The rotor of a small brushless motor needs a shaft that carries its ring magnet and drives the first sun gear of a planetary gearbox. From the outer face of the rear bearing, the places are: 625 bearings (5 mm bore, 5 mm wide) at 0 and 52 mm, the magnet, 10 mm in bore and 37 mm long, from 11 to 48 mm, and the sun gear from 62.5 to 70.5 mm, with a 5.05 mm bore and a flat 2.025 mm from its axis. The magnet is brittle and is bonded on from the rear, a spring loads the bearings with 20 N along the axis, and the shaft turns at up to 5,000 rpm in both directions with peaks of 0.22 N m, hot enough at times to reach 105 °C; 50,000 are required a year.

Everything on this shaft has to run true at 5,000 rpm. I turn it from C45 with stock on the seats, harden it and grind the seats.

Both ends are 5.005 mm, a light press in the bearings. Between them the shaft is 8 mm, and its two shoulders set the bearings 47 mm apart and take the spring load.

The magnet's seat is 9.85 mm. The 0.15 mm of play is filled with adhesive, because warm steel grows more than the magnet and a tight fit could crack the ring. A 13 mm collar stops the magnet at 48 mm. Everything behind the seat is smaller, so the magnet slides on from the rear.

At the sun gear, a flat 2 mm from the axis drives it, so the torque does not rest on the bond alone. Even counted as a 4.5 mm round, that section sees only 16 x 220 / (π x 4.5³) = 12 MPa.

The model, in FreeCAD:

```python
"""Rotor shaft."""

import FreeCAD as App
import Part
from FreeCAD import Vector

SMALL_ID, SMALL_W = 5, 5  # ISO 15, 625
SMALL_JOURNAL = SMALL_ID + 0.005  # about k6
MAGNET_X = 80
MAGNET_L = 37
MAGNET_BORE = 10
MAGNET_GLUE = 0.15  # a tough, hot-cured bond, thick enough for the shaft to grow in the brittle ring
ROTOR_COLLAR_D, ROTOR_COLLAR_L = 13, 1.5  # the magnet's stop
ROTOR_X, ROTOR_SHOULDER_D, FRONT_BEARING_X = 69, 8, 121
SUN_X = 131.5
SUN1_L = 8
SUN_FLAT = 2


def rod(d, start, end):
    """A round length of the piece in hand."""
    return Part.makeCylinder(d / 2, end - start, Vector(0, 0, start))


def rims(body, *places):
    """The round edges at each (diameter, z)."""
    return [edge for edge in body.Edges if isinstance(edge.Curve, Part.Circle) for d, z in places
            if abs(2 * edge.Curve.Radius - d) < 0.01 and (edge.Curve.Center - Vector(0, 0, z)).Length < 0.01]


unground = 0

magnet, sun, journal = MAGNET_X - ROTOR_X, SUN_X - ROTOR_X, SMALL_JOURNAL + unground
shaft = rod(journal, 0, sun + SUN1_L).multiFuse([
    rod(ROTOR_SHOULDER_D, SMALL_W, FRONT_BEARING_X - ROTOR_X),
    rod(MAGNET_BORE - MAGNET_GLUE + unground, magnet, magnet + MAGNET_L),
    rod(ROTOR_COLLAR_D, magnet + MAGNET_L, magnet + MAGNET_L + ROTOR_COLLAR_L),
]).removeSplitter()
shaft = shaft.Solids[0]
shaft = shaft.makeChamfer(0.4 + unground / 2, rims(shaft, (journal, 0), (journal, sun + SUN1_L)))
shaft = shaft.cut(Part.makeBox(SMALL_ID, SMALL_ID, SUN1_L, Vector(-SMALL_ID / 2, SUN_FLAT, sun)))

result = shaft.removeSplitter()
Part.show(result)
```
